The rotor of a small brushless fan motor needs a magnetic return path round its magnet.

What it must do:
- Take a four-pole magnet ring, outside Ø30.3, 14 mm long, glued in with about 0.05 mm a side.
- Carry the flux between neighbouring poles: about 41 µWb a pole, half of it going each way round.
- Lie inside a plastic hub, Ø35 outside, moulded over it. The hub must drive with 0.012 N·m and not work loose.
- Leave the centre free for a plastic nave round a Ø3.2 shaft.
- Let motor cooling air out through three Ø3 passages at 9.5 mm radius, evenly spaced.
- Fit within 21 mm of length, open at one end.
- Resist rust in server air at 40 °C. 200,000 a year.

Soft magnetic steel is needed, and a thin round cup suits drawing, so it is DC01 sheet: blanked, drawn, pierced and zinc plated.

Half a pole's flux passes through one section of the wall. With 0.8 mm of steel and about 17 mm of straight wall, that is 20.5 µWb / (0.8 x 17 mm²) = 1.5 T, below saturation. At 0.4 mm it would need 3 T, which steel can't carry.

The outside is 32 mm, so the bore is 30.4 mm and leaves the 0.05 mm for glue. The length is 20.5 mm. The outer corner radius of 3.2 mm lets the sheet draw without tearing.

The floor has a 7 mm centre hole for the nave and six 3 mm holes at 9.5 mm radius. Three are vents. The hub's plastic fills the other three and keys the cup against turning. All are pierced after drawing, so they stay round and in place.

The part in FreeCAD (millimetres):

```python
"""Rotor cup."""

import math

import FreeCAD as App
import Part
from FreeCAD import Vector

HUB_END = 24.5
CUP_D, CUP_T, CUP_Z, CUP_R, CUP_HOLE = 32, 0.8, 4, 3.2, 7
HUB_VENTS, HUB_VENT_R, HUB_VENT_D, HUB_VENT_PHASE = 3, 9.5, 3, 90

height = HUB_END - CUP_Z


def round_bottom(radius, z, fillet):
    """Upright cylinder from z, with its bottom edge rounded."""
    body = Part.makeCylinder(radius, height, Vector(0, 0, z))
    bottom = [e for e in body.Edges if abs(e.CenterOfMass.z - z) < 1e-6]
    return body.makeFillet(fillet, bottom)


# the inside starts one wall up and runs out through the open top
cup = round_bottom(CUP_D / 2, 0, CUP_R).cut(
    round_bottom(CUP_D / 2 - CUP_T, CUP_T, CUP_R - CUP_T)
)

holes = [Part.makeCylinder(CUP_HOLE / 2, height + 2, Vector(0, 0, -1))]
for i in range(2 * HUB_VENTS):  # vents and keys in turn
    a = math.radians(HUB_VENT_PHASE + i * 360 / (2 * HUB_VENTS))
    pos = Vector(HUB_VENT_R * math.cos(a), HUB_VENT_R * math.sin(a), -1)
    holes.append(Part.makeCylinder(HUB_VENT_D / 2, height + 2, pos))

cup = cup.cut(holes)

result = cup
Part.show(result)
```
